This is the turning top of a drone's outrunner motor. It joins magnet ring, shaft and propeller. Heights are from the motor's mounting face, all on one axis.

- Magnet ring: 92 mm bore, 95 mm outside, top at 40. Its magnets line the bore up to 36.
- Stator: 86 mm across, top at 36; its coils reach 39, out to a radius of 41.
- Fixed bearing stem: 32 mm across, up to 46. The bearing's turning stack ends at 47.
- Shaft: 12.04 mm at your part, with a 16 mm head that rests on your part at 54.
- Propeller hub: seats at 54, with four 4.5 mm holes on a 24 mm circle. The heads of its blade bolts hang down to 51.5, from a radius of 24.5 outward.

Peak torque is 8.5 N m, top speed 4,200 rpm and thrust 170 N. Half of the motors hang upside down, so thrust acts either way. The windings need cooling air through the part. Ash and drizzle get in. 320 a year.

Magnets and shaft must run true to each other, so the ring's spigot and the shaft's bore are turned in one chucking, from aluminium for low turning mass.

The bore is 12 mm for a 12.04 mm shaft, a press fit over the 7 mm between 47 and 54. Thrust does not rely on it: one way the bell pushes against the shaft's head, the other way against the bearing's stack. The ring's spigot is 91.95 mm, which leaves a thin gap for bonding. It reaches down to 36.5, just above the magnets, and its 88 mm bore passes round the coils with nearly 3 mm to spare.

Four M4 threads in the hub take the propeller. At 8.5 N m each carries 8.5 / (4 × 0.012) = 177 N. Between hub and rim, six windows from radius 22 to 40 let the air through. They leave six spokes 7 mm wide, which get thinner outward. Window corners are rounded to 3.5 mm for the cutter.

The part in build123d (millimetres):

```python
"""Motor bell."""

import math
from functools import cache
from build123d import *

LEAD_IN = 0.5
MOTOR_D = 95
BELL_WINDOW = (22, 40)
SPOKES = 6
SPOKE_W = 7
WINDOW_CORNER = 3.5
SHAFT_D = 12
STATOR_Z = 16
STATOR_H = 20
RING_TOP = 40
RING_BORE = 92
BELL_UNDER = 47
BELL_TOP = 54
BELL_BOSS_D = 32
PROP_PCD = 24
BOND_GAP = 0.05  # the magnet ring is bonded, since cold would shrink the bell out of a press fit
Z = Vector(0, 0, 1)
ON = (Align.CENTER, Align.CENTER, Align.MIN)
sin, cos, tan = (lambda a, f=f: f(math.radians(a)) for f in (math.sin, math.cos, math.tan))


def polar(r, angle):
    return r * cos(angle), r * sin(angle)


def ring_of(r, count, start=0):
    return [polar(r, start + 360 * k / count) for k in range(count)]


def facing(at, way, across=None):
    """A place at this point whose z axis is the given way."""
    return Location(Plane(Vector(at), x_dir=across, z_dir=way))


def rod(at, way, length, d, mode=Mode.ADD):
    with Locations(facing(at, way)):
        Cylinder(d / 2, length, align=ON, mode=mode)


def bore(at, way, length, d):
    rod(at, way, length, d, Mode.SUBTRACT)


def mouth(at, way, d, size=LEAD_IN):
    """The lead-in of a bore."""
    with Locations(facing(at, way)):
        Cone(d / 2 + size, d / 2 - size, 2 * size, align=ON, mode=Mode.SUBTRACT)


def turned(profile):
    with BuildPart() as part:
        with BuildSketch(Plane.XZ):
            Polygon(*profile, align=None)
        revolve(axis=Axis.Z)
    return part.part


STATOR_TOP = STATOR_Z + STATOR_H
MOTOR_R = MOTOR_D / 2
SPIGOT_R = (RING_BORE - BOND_GAP) / 2
BELL_LIP = STATOR_TOP + 0.5
BELL_RIM = [(SPIGOT_R - LEAD_IN, BELL_LIP), (SPIGOT_R, BELL_LIP + LEAD_IN), (SPIGOT_R, RING_TOP), (MOTOR_R, RING_TOP), (MOTOR_R, RING_TOP + 3.5)]
BELL_CONE = [(BELL_BOSS_D / 2, BELL_TOP), (BELL_BOSS_D / 2, BELL_TOP - 2), (20, BELL_TOP - 2), BELL_RIM[-1]]
BELL_HOLLOW = [(44, BELL_LIP), (44, RING_TOP + 1.5), (19, BELL_UNDER), (SHAFT_D / 2, BELL_UNDER)]
PROP_BOLTS = ring_of(PROP_PCD / 2, 4, 45)


def windows(radii):
    """Cooling windows between straight spokes."""
    with BuildSketch() as sketch:
        Circle(radii[1])
        Circle(radii[0], mode=Mode.SUBTRACT)
        with PolarLocations(radii[1] / 2, SPOKES, 180 / SPOKES):
            Rectangle(radii[1] + 2, SPOKE_W, mode=Mode.SUBTRACT)
        fillet(sketch.vertices(), WINDOW_CORNER)
    return sketch.sketch


@cache
def make_motor_bell():
    with BuildPart() as part:
        add(turned(BELL_RIM[:-1] + BELL_CONE[::-1] + [(SHAFT_D / 2, BELL_TOP)] + BELL_HOLLOW[::-1]))
        mouth((0, 0, BELL_TOP), -Z, SHAFT_D)
        extrude(windows(BELL_WINDOW), BELL_TOP, dir=Z, mode=Mode.SUBTRACT)
        for at in PROP_BOLTS:
            bore(at, Z, BELL_TOP, 4)
    return part.part


result = make_motor_bell()
```
